The lift drive of a screed robot's head, a small servo with a toothed belt, sits in a box 225 × 90 mm in plan and 133 mm high. Design the half that makes its right side and its rear end.

Datum: middle of the box in plan, at its lower edge; X forward, Y left, Z up.
- Inside, an 8 mm shelf, 221 × 86 mm, has M4 threads in its edges at Z = 109: rear edge at Y = ±34, right edge at X = 85.
- The opposite half covers front and left with 2 mm walls. Its front wall ends at Y = -42.7.
- A lid lies on top at Z = 133.
- A cable chain, 37 mm wide, passes through the right side at X = -69.5. Its top is at Z = 20, and it moves along Y.
- A 2 mm floor closes the box behind X = 41.5. Over the chain it steps up, with its underside at Z = 20 and its top at Z = 22. It ends 1 mm short of the right wall and 3 mm short of the rear wall.
- The tool rises and sinks beside the right wall, from X = 82.5 forward. Its cover stands 5 mm off the wall, and its side plate 36 mm.

It must keep out splashed mortar and fingers, and come off without disturbing the drive. No load beyond knocks. 200 a year.

Two walls that meet at a corner are one bend, so I make this half an L from 2 mm 5052 sheet. It is laser-cut, bent, tumbled to take the edges off, and powder-coated.

The shelf inside is stiff and already the right size, so the shell simply wraps it. Three M4 screws go into the shelf's edges, two at the rear and one at the side, through 4.5 mm holes. No frame is needed. The shell can't come off sideways: the tool's side plate stops it after 36 mm at most, and the rear wall is 88 mm long. With the lid and the three screws out it lifts straight up, and the drive stays in place.

At both joints I leave 0.3 mm. The rear wall stops at Y = 42.7, just short of the opposite side wall, and the right wall runs on past the end of the opposite front wall. Coated edges then do not jam.

The cable chain needs a tunnel. I cut an opening in the lower edge, 46 mm wide and 22 mm high. That gives the chain 4.5 mm on each side and 2 mm above. The opening ends level with the floor's top, at Z = 22. At 26 mm high it would give the chain 6 mm above, but a slot 4 mm high and 46 mm wide would stay open over the floor. A finger would not fit through, but splashed mortar would, and reach the drive.

The floor stops 3 mm short of the rear wall, and mortar splashed into the tunnel can rise through that gap. I ask the floor's designer to make it 2 mm longer, which leaves 1 mm there, as on the right. Until that is done, the gap lets mortar in. This half can stay as it is: the longer floor's corner still clears the inside of the bend by 0.6 mm.

CAD program (CadQuery, mm):

```python
"""Right head shell."""

import cadquery as cq

BOTH = (-1, 1)
CLEAR = {3: 3.4, 4: 4.5, 5: 5.5, 6: 6.6, 8: 9}
DECK = 195
PLATE = 8
SKIN = 2
ENERGY = (37, 15)
ENERGY_R = 38
ENERGY_TOP = DECK + 2 * ENERGY_R + ENERGY[1]
TUNNEL_X = (147, 193)  # where the chain passes through the teal box
SHELF_Z = 371
HEAD_X = (127, 352)
HEAD_HALF = 45
HEAD_Z = (266, 399)
HEAD_END_SCREW_Y = 34
HEAD_SIDE_SCREW = 85

HEAD_MID = sum(HEAD_X) / 2
HEAD_SCREW_Z = SHELF_Z + PLATE / 2


def make_right_head_shell():
    """One side and one end of the box, about its middle in plan; Z counts from the ground, and the box's lower edge lies at Z = 266."""
    x, y, gap = (HEAD_X[1] - HEAD_X[0]) / 2, HEAD_HALF, SKIN + 0.3
    middle = sum(HEAD_Z) / 2
    part = (
        cq.Workplane("XY", origin=(0, 0, HEAD_Z[0]))
        .polyline([(-x, y - gap), (-x, -y), (x, -y), (x, SKIN - y), (SKIN - x, SKIN - y), (SKIN - x, y - gap)])
        .close()
        .extrude(HEAD_Z[1] - HEAD_Z[0])
        .edges("|Z")
        .edges(cq.selectors.NearestToPointSelector((SKIN - x, SKIN - y, middle)))
        .fillet(SKIN)
        .edges("|Z")
        .edges(cq.selectors.NearestToPointSelector((-x, -y, middle)))
        .fillet(2 * SKIN)
    )

    top = ENERGY_TOP + SKIN  # level with the floor's top
    bottom = HEAD_Z[0] - 10
    tunnel = (
        cq.Workplane("XZ", origin=(sum(TUNNEL_X) / 2 - HEAD_MID, 0, (bottom + top) / 2))
        .rect(TUNNEL_X[1] - TUNNEL_X[0], top - bottom)
        .extrude(y)
        .edges("|Y")
        .fillet(SKIN)
    )
    part = part.cut(tunnel)

    end_holes = (
        cq.Workplane("YZ", origin=(-x, 0, 0))
        .pushPoints([(k * HEAD_END_SCREW_Y, HEAD_SCREW_Z) for k in BOTH])
        .circle(CLEAR[4] / 2)
        .extrude(SKIN)
    )
    side_hole = (
        cq.Workplane("XZ", origin=(HEAD_SIDE_SCREW, -y, HEAD_SCREW_Z))
        .circle(CLEAR[4] / 2)
        .extrude(-SKIN)
    )
    return part.cut(end_holes).cut(side_hole)


result = make_right_head_shell()
```
